An alternator's rotor is driven through four thin spring-steel discs, 6 mm thick together, and this ring clamps their inner edge to the rotor's hub. The hub has a flat face 248 mm across with a pilot 129.9 mm in diameter that stands 14 mm out of it, and eight M16 x 40 bolts of class 8.8 on a 190 mm circle go through ring and discs into the hub; their heads are 14.4 mm high and 35 mm across. Beyond the discs the flywheel leaves a space 300 mm in diameter and 38 mm deep, and the joint carries up to 3,150 N m at 1,500 rpm, in 300 sets a year.

The torque should pass by friction, so that the bolts don't work in their holes. At the bolt circle it is 3,150 / 0.095 = 33 kN. Eight bolts at about 80 kN each, with a friction of 0.15, hold 96 kN.

Bolt heads alone would press eight spots into 1.5 mm discs and leave them loose between. A flat ring 10 mm thick joins these spots into one clamped band. S355 plate is strong enough under the heads, and a laser cuts ring and holes in one go.

The outside is 245 mm, just within the hub's face, so the discs are gripped alike on both sides and flex only beyond it. The bore of 130.5 mm drops over the 8 mm of pilot that stand beyond the discs, which centres the ring to 0.3 mm. The eight holes are 17.5 mm.

At 10 mm thick the ring leaves the bolts 24 mm of thread in the hub, 1.5 diameters. Ring and heads take 24.4 of the 38 mm in the flywheel.

The model, in build123d:

```python
"""Disc clamp ring."""

import math
from build123d import *

Z = Vector(0, 0, 1)
CUT = Mode.SUBTRACT
CLEAR = {4: 4.5, 5: 5.5, 6: 6.6, 8: 9, 10: 11, 12: 13.5, 16: 17.5}  # clearance hole by thread
HUB_CIRCLE = 190
HUB_PILOT = 130


def polar(r, angle):
    return r * math.cos(math.radians(angle)), r * math.sin(math.radians(angle))


def bolt_circle(d, count, z, start=None):
    """Points on a circle about z, astride the centre lines unless start is given."""
    return [(*polar(d / 2, (180 / count if start is None else start) + 360 * k / count), z) for k in range(count)]


def rods(points, way, d, length, mode=Mode.ADD):
    with Locations(*[Plane(p, z_dir=way) for p in points]):
        Cylinder(d / 2, length, align=(Align.CENTER, Align.CENTER, Align.MIN), mode=mode)


def drill(points, way, d, depth):
    rods(points, way, d, depth, CUT)


def turned(profile, origin=(0, 0, 0), way=Z, mode=Mode.ADD):
    """Revolves (radius, length) points about the axis through origin; a third figure rounds that corner."""
    radial = Plane(origin, z_dir=way).x_dir
    with BuildSketch(Plane(origin, x_dir=radial, z_dir=radial.cross(way))) as section:
        Polygon(*[corner[:2] for corner in profile], align=None)
        for r, z, radius in (corner for corner in profile if len(corner) > 2):
            fillet(section.vertices().sort_by_distance((r, z))[0], radius)
    revolve(section.sketch, Axis(origin, way), mode=mode)


def sleeve(outer, inner, span, origin=(0, 0, 0), way=Z):
    turned([(inner / 2, span[0]), (outer / 2, span[0]), (outer / 2, span[1]), (inner / 2, span[1])], origin, way)


with BuildPart() as ring:
    sleeve(245, HUB_PILOT + 0.5, (0, 10))
    drill(bolt_circle(HUB_CIRCLE, 8, 0), Z, CLEAR[16], 10)

result = ring.part
```
